Needed: the arm of a folding hand crank, 200 a year, for a stand that raises a measuring instrument.

- It pivots on a 3 mm pin in a fork 8.4 mm wide. The fork's floors lie 4 mm from the pin's axis, and its cheeks reach up to 12 mm from it.
- In work the fork holds it leaning outward at 45° to the drive shaft, whose axis crosses the pin. Other parts of the stand lie close to the shaft, so the arm must run straight out at that angle.
- A turning grip with a 12 mm foot is held by a shoulder screw with an M5 thread 9.5 mm long. The grip's axis must be parallel to the shaft.
- Turning takes 1.4 N m, and the hand should need no more than 23 N.
- Indoor use, handled daily.

At 23 N the grip must circle at 61 mm radius or more. The arm is 102 mm long from pin to grip seat; leaning at 45°, that puts the grip at 69 mm and the effort at 20 N.

It is milled from 6061-T6. The root is 8 × 8 mm with a rounded end, so it can swing between the fork's floors. Beyond the fork it widens to 16 mm and keeps that width to the head, so that the edges' chamfers meet squarely there. The narrow section ends 15 mm from the pin, but it is weakest at the pin itself, where the 3.1 mm hole leaves 4.9 mm of the thickness. The middle of the grip is 113 mm along the arm from there, so 20 N × 113 mm on a modulus of 50 mm³, chamfers taken off, gives 45 MPa, under a fifth of the alloy's yield strength of about 240 MPa.

The head is bevelled at 45°, which brings the grip parallel to the shaft. It is also 5 mm thicker than the rest. Without that, the bevel would end at the screw hole and carry only half of the grip's foot. The screw hole runs square to the bevel through about 11 mm of metal, enough for the whole M5 thread.

Sharp outer edges won't do for an arm that is handled daily, so they have a 0.5 mm chamfer. It leaves the bevel flat to 6.6 mm from the screw's axis, and the grip's foot needs 6 mm.

The model, in build123d:

```python
"""Crank arm. It leans outward, past the other parts of the stand; its head is bevelled so that the grip lies parallel to the shaft."""

from math import cos, radians, sin
from build123d import *

CORNER_R = 3.2  # inside corners keep a cutter's radius
CROSS_PIN = 3
CRANK_LENGTH = 102
CRANK_LEAN = 45
CRANK_T = 8
CRANK_W = (8, 16)
CRANK_HEAD = (14, 5)
EDGE_CHAMFER = 0.5  # the arm is handled daily
UP = (0, 0, 1)


def outline(points, mode=Mode.ADD):
    area = sum(a[0] * b[1] - a[1] * b[0] for a, b in zip(points, points[1:] + points[:1]))
    Polygon(*(points if area > 0 else points[::-1]), align=None, mode=mode)


def round_corners(sketch, outer=0, inner=0):
    """Rounds the sketch's outer and inner corners; tangent joints stay."""
    for radius, convex in ((inner, False), (outer, True)):
        sharp = []
        for face in sketch.faces() if radius else []:
            for vertex in face.vertices():
                spot = Vector(vertex)
                ways = [way * (edge % end) for edge in face.edges() for end, way in ((0, 1), (1, -1)) if (edge @ end - spot).length < 1e-4]
                if (ways[0] + ways[1]).length > 0.05 and face.is_inside(spot + (ways[0] + ways[1]).normalized() * 0.01) == convex:
                    sharp.append(vertex)
        if sharp:
            fillet(sharp, radius)


def slab(sketch, low, high, mode=Mode.ADD):
    extrude(sketch.moved(Location((0, 0, low))), high - low, dir=UP, mode=mode)


def cut_holes(profile, mouths, out=UP):
    """Cuts a hole of (diameter, depth) corners at each mouth; out points away from the metal."""
    corners = [(0, 0, -profile[0][1]), *[(d / 2, 0, -z) for d, z in profile]] + [(0, 0, -profile[-1][1])] * (profile[-1][0] > 0)
    tool = Solid.revolve(Face(Wire.make_polygon(corners)), 360, Axis.Z)
    add([tool.moved(Location(Plane(mouth, z_dir=out))) for mouth in mouths], mode=Mode.SUBTRACT)


def plain(d, depth, above=0):
    return [(d, -above), (d, depth)]


GRIP_SEAT = Pos(0, -CRANK_LENGTH, CRANK_T / 2) * Rot(CRANK_LEAN, 0, 0)
GRIP_OUT = (0, -sin(radians(CRANK_LEAN)), cos(radians(CRANK_LEAN)))

root, wide, end = CRANK_W[0] / 2, CRANK_W[1] / 2, 2 - CRANK_LENGTH
with BuildPart() as arm:
    with BuildSketch(mode=Mode.PRIVATE) as plan:
        half = [(root, 0), (root, -15), (wide, -25), (wide, end)]
        outline(half + [(-x, y) for x, y in half[::-1]])
        with Locations((0, end)):
            Circle(wide)
        round_corners(plan, inner=2 * CORNER_R)
    slab(plan.sketch, -CRANK_T / 2, CRANK_T / 2 + CRANK_HEAD[1])
    with Locations((0, CRANK_HEAD[0] - CRANK_LENGTH, CRANK_T / 2)):
        Box(2 * CRANK_W[1], CRANK_LENGTH, CRANK_T, align=(Align.CENTER, Align.MIN, Align.MIN), mode=Mode.SUBTRACT)
    split(bisect_by=Plane(GRIP_SEAT), keep=Keep.BOTTOM)
    Cylinder(CRANK_T / 2, CRANK_W[0], rotation=(0, 90, 0))
    # The edges that run along the arm, and all those of the raised head
    chamfer([edge for edge in arm.edges() if abs((edge % 0).Y) > 0.5 or edge.center().Z > CRANK_T / 2 + 1], EDGE_CHAMFER)
    cut_holes(plain(CROSS_PIN + 0.1, 2 * root), [(root, 0, 0)], (1, 0, 0))
    cut_holes(plain(5, 2 * CRANK_T), [GRIP_SEAT.position], GRIP_OUT)

result = arm.part
```
